This closes the front side of a drone's hexagonal body and carries the battery plugs. It stands between two 2 mm plates, 44 mm apart. Measured from the wall's middle, each plate has a slot 12.8 mm long and 1.3 mm wide, with round ends, centred 45 mm to either side. The corner brackets leave 145 mm of length.

It must take two panel plugs with bodies 21 x 10 mm, rounded at one end, each held by two screws 33 mm apart, and one switch that needs a 12 mm square opening. The body's structure does not rely on this wall; allow 50 N of push or pull at a plug. Expect dust and spray drift. Weight matters. We need 200 a year.

With no structural load, the wall can be as thin as the slots suggest: 1 mm carbon plate, routed. It is 143 mm long. Two 10 mm tabs on each long edge stand 2 mm into the plates, and the 0.8 mm radii at their roots suit a small cutter.

The plug openings are 21.5 x 10.5 mm, centred 42 mm from the middle. That puts each plug almost directly between an upper and a lower tab, so a pull on it passes straight into the plates and does not bow the middle of the wall. The rounded ends face inward. The outer screw holes leave over 11 mm of wall to its ends.

The switch opening sits between the plugs, 8 mm above the middle line. Nearly 20 mm remains from its edge to the nearest screw's centre, which leaves room for a bezel.

CAD program (OpenSCAD, mm):

```openscad
// Port wall.

$fn = 96;

PLATE = 2;
BODY_WALL = 1;
BODY_GAP = 44;
WALL_LENGTH = 143;
TAB = 10;
TAB_R = 0.8;
WALL_TABS = [-45, 45];
// XT90 panel plugs
PLUG_X = 42;
PLUG_LENGTH = 21.5;
PLUG_HEIGHT = 10.5;
PLUG_SCREWS = 33;
PLUG_HOLE = 2.5;
PORT = 12;
PORT_Z = 8;

// A wall with tabs that stand in the plates above and below it.
module wall_outline(length, height, tabs) {
    offset(r = -TAB_R) offset(delta = TAB_R) {
        square([length, height], center = true);
        for (x = tabs)
            translate([x, 0])
                square([TAB, height + 2 * PLATE], center = true);
    }
}

module plug() {
    end_r = PLUG_HEIGHT / 2 - 0.25;
    hull()
        for (j = [-1, 1]) {
            translate([-PLUG_LENGTH / 2 + end_r, j * (PLUG_HEIGHT / 2 - end_r)])
                circle(r = end_r);
            translate([PLUG_LENGTH / 2 - TAB_R, j * (PLUG_HEIGHT / 2 - TAB_R)])
                circle(r = TAB_R);
        }
    for (i = [-1, 1])
        translate([i * PLUG_SCREWS / 2, 0])
            circle(d = PLUG_HOLE);
}

linear_extrude(height = BODY_WALL)
    difference() {
        wall_outline(WALL_LENGTH, BODY_GAP, WALL_TABS);
        for (a = [0, 180])
            rotate(a)
                translate([PLUG_X, 0])
                    plug();
        translate([0, PORT_Z])
            offset(r = TAB_R)
                square(PORT - 2 * TAB_R, center = true);
    }
```
